- Purpose: keep falling dirt off the upper seal of a linear ball bushing in a vehicle's wheel suspension.
- Datum: top face of the bushing's flange, a 42 mm square with cut corners.
- A chromed rod of 19.98 mm passes upright through the centre and slides up to 20 mm; it must not be scratched or gripped.
- The seal round the rod is 24 mm across.
- Four M5 screw heads, 8.5 mm across, lie on a 43 mm circle, 0.1 mm below the datum.
- A fixed plate hangs 44 mm above the datum and comes down to 24 mm.
- No load but its own weight.
- Indoor dust and damp mopping, 5 to 40 °C.
- Quantity: 800 a year.

Nothing needs to hold this ring down: the rod keeps it in place and its weight keeps it on the flange. Polyurethane suits, as it can't scratch the chrome and doesn't rust. The ring is turned and parted from cast rod, which needs no mould.

The bore is 20.5 mm, about 0.26 mm clear of the rod all round. That is loose enough not to be carried up, yet covers nearly all of the seal. The outside is 38 mm, inside the 42 mm flange. It overlaps the screw heads slightly, which does no harm because they lie below the face.

At 4.5 mm thick it leaves almost 20 mm under the plate at its lowest, so it never acts as a stop. The upper rim has a 1 mm radius, the lower a 0.5 mm chamfer.

The model, in build123d:

```python
"""Collar."""

from build123d import *

EDGE = 0.5
ROD_D = 20
COLLAR_D, COLLAR_T, COLLAR_EDGE_R, COLLAR_BORE = 38, 4.5, 1, ROD_D + 0.5


class Round(float):
    """The radius of a corner in a half section; a plain number there is a chamfer."""


COLLAR = [(COLLAR_BORE, 0), (COLLAR_D, 0, EDGE), (COLLAR_D, COLLAR_T, Round(COLLAR_EDGE_R)), (COLLAR_BORE, COLLAR_T)]


def half_section(corners):
    """The sketch that a turned piece is revolved from."""
    with BuildSketch(Plane.XZ) as section:
        Polygon(*[(d / 2, z) for d, z, *_ in corners], align=None)
        for d, z, *edge in corners:
            if edge:
                corner = section.vertices().sort_by_distance((d / 2, z, 0))[0]
                (fillet if isinstance(edge[0], Round) else chamfer)(corner, float(edge[0]))
    return section.sketch


corners = COLLAR

with BuildPart() as piece:
    revolve(half_section(corners), Axis.Z)

result = piece.part
```
